Fixed beneath a solid-wood table top, this block joins it to its pivot bolt and limits its turn to exactly 90 degrees. The datum is the pivot axis at the top's underside. Two parallel rails have their inner faces 60 mm to each side; along the rails, nothing stands within 170 mm. Below, a bearing flange begins 21 mm down. The M8 coach bolt has a head 20 mm wide and 4.5 mm high and a square neck, 8 mm wide and 5 mm long. It must turn with the top and can pull down with 200 N. A hard shove brings 30 N m against either stop. The top's grain runs along the rails in the shut position, and it swells across the grain with the seasons. One per table makes 400 a year.

Two ears at opposite corners of a 120 mm square do the stopping. One face of each meets a rail in the shut position, and the next face meets the other rail after 90 degrees. The faces lie 30 to 60 mm off the axis and close squarely, so they don't wedge. At a mean lever of 45 mm, 30 N m puts 330 N on each ear. Between the ears the block narrows to corners 42 mm from the axis, well clear of the rails as it turns.

It is oak, with its grain along the top's so that both swell together, and 20 mm thick, which leaves 1 mm above the flange.

A recess 22 mm wide and 5 mm deep takes the bolt's head, which the top then traps. Below it, a slot 8.2 mm wide keys the square neck. These and the outline are routed in one set-up. Four countersunk holes for 4 mm screws are drilled from below.

The model, in OpenSCAD:

```openscad
// Cleat. Screwed up against the top, which lies on z = 0. Its grain runs along x like the top's, so that they swell together.

$fn = 96;

BLOCK_SCREW_D = 4;
BLOCK_HOLE = 4.5;
BOARD_T = 20;
INSIDE_Y = 60;  // inner face of the long aprons
STOP_FACE = 30;  // the cleat's two ears are the stops; it stands well clear of the aprons until they meet
CLEAT_WAIST = 30;
CLEAT_HOLES = [[38, -38], [20, 20], [-38, 38], [-20, -20]];
HEAD_BORE = 22;  // for the head of a DIN 603 M8 coach bolt
HEAD_DEPTH = 5;
NECK_SLOT = 8.2;  // keys its square neck
NECK_DEPTH = 5.5;
BOLT_D = 8;
EAR = [[INSIDE_Y - STOP_FACE, -INSIDE_Y], [INSIDE_Y, -INSIDE_Y], [INSIDE_Y, STOP_FACE - INSIDE_Y]];  // one face stops the top shut, the next one open
CLEAT_OUTLINE = [for (s = [1, -1]) for (p = concat(EAR, [[CLEAT_WAIST, CLEAT_WAIST]])) s * p];
eps = 0.01;

module bolt_hole() {
    translate([0, 0, -BOARD_T - eps])
        cylinder(d = BOLT_D, h = BOARD_T + 2 * eps);
    translate([0, 0, -HEAD_DEPTH])
        cylinder(d = HEAD_BORE, h = HEAD_DEPTH + eps);
    translate([0, 0, -HEAD_DEPTH - NECK_DEPTH])
        linear_extrude(HEAD_DEPTH + NECK_DEPTH + eps)
            hull()
                for (y = [-BOLT_D / 2, BOLT_D / 2])
                    translate([0, y])
                        circle(d = NECK_SLOT);
}

// countersunk from below
module screw_hole() {
    translate([0, 0, -BOARD_T - eps]) {
        cylinder(d = BLOCK_HOLE, h = BOARD_T + 2 * eps);
        cylinder(r1 = BLOCK_SCREW_D + eps, r2 = 0, h = BLOCK_SCREW_D + eps);
    }
}

module cleat() {
    difference() {
        translate([0, 0, -BOARD_T])
            linear_extrude(BOARD_T)
                polygon(CLEAT_OUTLINE);
        bolt_hole();
        for (p = CLEAT_HOLES)
            translate(p)
                screw_hole();
    }
}

cleat();
```
